Screen a radar antenna from the electronics above it, up to 1.2 GHz. From the antenna's centre on the case floor, the board measures 96 mm along x by 196 along y; board and foam on it are 51.6 mm high. A plastic frame 2 mm thick surrounds the board. At each end it has a seat 6 mm above the floor, 76 mm wide, from y = 105.5 to 119.5, with M3 threads at x = ±32, y = ±114 and a 5 mm peg at x = 0, y = ±116.

A flat deck rests on top, held by M3 screws from above at x = 0, y = ±80, where the foam has 18 mm holes. A cable comes down through its centre in a grommet 25 mm across that stands 2 mm below the deck. The deck's share is 16 N in a 3 g landing. Sixty are wanted a year, and they must lift off for service.

The screen also carries the deck, so I fold a box from 2 mm 5052 sheet, which conducts well and bends without cracking. It is laser-cut as a cross and needs no welding.

The box is 104 x 206 mm outside, which leaves 2 mm beside the board and 3 mm at its ends. Its top is 53.6 mm above the floor, which puts the roof right on the foam; the box itself is 48.6 mm high. The side walls are 190 mm long and the end walls 88 mm wide, so they stop short of the corners and their bends don't collide. The corner openings are about 8 mm wide and 50 mm high, a fifth of the 250 mm wavelength at 1.2 GHz, so a little still leaks out there. The sides end 5 mm above the floor, 3 mm clear of the frame. The gap under each is 190 mm long, three quarters of that wavelength, so more leaks out there than at the corners. I'll measure the leak above the deck on the first pair before the rest are cut.

Each end wall turns outward into a foot on its seat. Two 4 mm holes give the M3 screws room for the print's scatter, and an open notch slips over the peg.

In the roof, a 27 mm hole clears the grommet. Two 4.2 mm holes take pressed-in nuts for the deck's screws, because nobody can hold a loose nut inside.

CAD program (CadQuery, mm):

```python
"""Hood."""

import cadquery as cq

CLINCH_HOLE = {3: 4.2, 4: 6.35}  # for pressed-in nuts, by thread; this part takes only M3
BOARD_T = 1.6
ABSORBER_T = 25
ABSORBERS = 2
HOOD, HOOD_T, HOOD_FOOT, HOOD_GAP, HOOD_HOLE = (104, 206), 2, 17, 5, 27
FLOOR_SEAT_H = 6
FOOT_SCREWS, FOOT_HOLE = [(x * 32, y * 114) for x in (1, -1) for y in (1, -1)], 4
FOOT_PEG, FOOT_PEG_Y, FOOT_PEG_PLAY = 5, 116, 0.3  # a notch in each foot of a hood takes a peg
HOOD_H = BOARD_T + ABSORBERS * ABSORBER_T + HOOD_T
HOOD_SCREWS = [(0, 80), (0, -80)]

HOOD_X, HOOD_Y = HOOD[0] / 2, HOOD[1] / 2
HOOD_END_W, HOOD_SIDE_W = HOOD[0] - 8 * HOOD_T, HOOD[1] - 8 * HOOD_T
FOOT_END = HOOD_Y + HOOD_FOOT
FOOT_NOTCH = FOOT_END - FOOT_PEG_Y + FOOT_PEG / 2 + 2 * FOOT_PEG_PLAY
BEND_IN, BEND_OUT = HOOD_T, 2 * HOOD_T  # radii of a bend

ends = (
    cq.Workplane("YZ")
    .moveTo(0, HOOD_H)
    .lineTo(HOOD_Y - BEND_OUT, HOOD_H)
    .tangentArcPoint((BEND_OUT, -BEND_OUT))
    .lineTo(HOOD_Y, FLOOR_SEAT_H + BEND_OUT)
    .tangentArcPoint((BEND_IN, -BEND_IN))
    .lineTo(FOOT_END, FLOOR_SEAT_H + HOOD_T)
    .lineTo(FOOT_END, FLOOR_SEAT_H)
    .lineTo(HOOD_Y + BEND_IN, FLOOR_SEAT_H)
    .tangentArcPoint((-BEND_OUT, BEND_OUT))
    .lineTo(HOOD_Y - HOOD_T, HOOD_H - BEND_OUT)
    .tangentArcPoint((-BEND_IN, BEND_IN))
    .lineTo(0, HOOD_H - HOOD_T)
    .mirrorY()
    .extrude(HOOD_END_W / 2, both=True)
)

sides = (
    cq.Workplane("XZ")
    .moveTo(0, HOOD_H)
    .lineTo(HOOD_X - BEND_OUT, HOOD_H)
    .tangentArcPoint((BEND_OUT, -BEND_OUT))
    .lineTo(HOOD_X, HOOD_GAP)
    .lineTo(HOOD_X - HOOD_T, HOOD_GAP)
    .lineTo(HOOD_X - HOOD_T, HOOD_H - BEND_OUT)
    .tangentArcPoint((-BEND_IN, BEND_IN))
    .lineTo(0, HOOD_H - HOOD_T)
    .mirrorY()
    .extrude(HOOD_SIDE_W / 2, both=True)
)

foot_cuts = (
    cq.Workplane("XY")
    .workplane(offset=FLOOR_SEAT_H)
    .pushPoints(FOOT_SCREWS)
    .circle(FOOT_HOLE / 2)
    .pushPoints([(0, FOOT_END), (0, -FOOT_END)])
    .slot2D(2 * FOOT_NOTCH, FOOT_PEG + FOOT_PEG_PLAY, 90)
    .extrude(HOOD_T)
)

hood = (
    ends.union(sides)
    .faces(">Z")
    .workplane(origin=(0, 0, HOOD_H))
    .hole(HOOD_HOLE, HOOD_T)
    .pushPoints(HOOD_SCREWS)
    .hole(CLINCH_HOLE[3], HOOD_T)
    .cut(foot_cuts)
)

result = hood
```
